A press may close only while the robot's carriage is away from the mould. An inductive switch on the carriage reports this by sensing a strip on top of the beam.

1. Two equal strips end to end, 2 mm apart, cover 1,800 mm of travel. We need 120 strips a year.
2. The switch is 18 mm across, looks down, and senses steel at up to 5 mm. Its face travels 19 mm above the beam's top, centred on the strip.
3. A second switch of the same size runs on a parallel track, 27 mm to one side at the same height. It must not sense this strip.
4. The beam's top is a flat steel wall 14 mm thick, which may be tapped.
5. No load but its own weight. Indoors; it must not rust.

Height and width follow from the two switches. At 16 mm high the strip leaves a 3 mm gap under its own switch, inside the 5 mm range, while the bare beam at 19 mm stays out of range.

The strip is 25 mm wide. That covers the 18 mm face with 3.5 mm to spare on each side, and its edge stays 27 − 9 − 12.5 = 5.5 mm clear of the second switch sideways. One more millimetre of width would bring that down to the sensing range.

It is S235 flat bar, sawn to 900 mm and zinc-plated. The 2 mm joint is far narrower than the switch's face, so the signal should hold across it. But the joint lies at the mould's middle, right under the switch while the arm is in the mould, and a lost signal there would let the press close on the arm. So on every robot, before it works with a press, the carriage is parked with the switch over the joint, and the switch must still report the strip. If it doesn't, the joint must go, since anywhere else in the zone it could still free the press with the arm inside: one strip of 1,802 mm, plated in a longer bath, then replaces the two and uses their six tapped holes.

Three M6 screws, 430 mm apart, hold it down. Their counterbores are 6.5 mm deep, so the 6 mm heads lie just under the surface and can't touch the switch.

The part in CadQuery (millimetres):

```python
"""Zone cam."""

import cadquery as cq

CLEARANCE = {3: 3.4, 4: 4.5, 5: 5.5, 6: 6.6, 8: 9, 10: 11, 12: 13.5, 16: 17.5}
COUNTERBORE = {3: 6.5, 4: 8, 5: 10, 6: 11, 8: 15, 10: 18, 12: 20, 16: 26}
CAM_WIDE = 25
CAM_HIGH = 16
MOULD_ZONE = 900  # the zone switch is over its cam for so far, out to the tie bars of a 2500 t press

count = 2 + MOULD_ZONE // 500

bar = (
    cq.Workplane("XY")
    .box(MOULD_ZONE, CAM_WIDE, CAM_HIGH, centered=(True, True, False))
    # screws
    .faces(">Z")
    .workplane(origin=(0, 0, CAM_HIGH))
    .rarray((MOULD_ZONE - 40) / (count - 1), 1, count, 1)
    .cboreHole(CLEARANCE[6], COUNTERBORE[6], 6.5)
)

result = bar
```
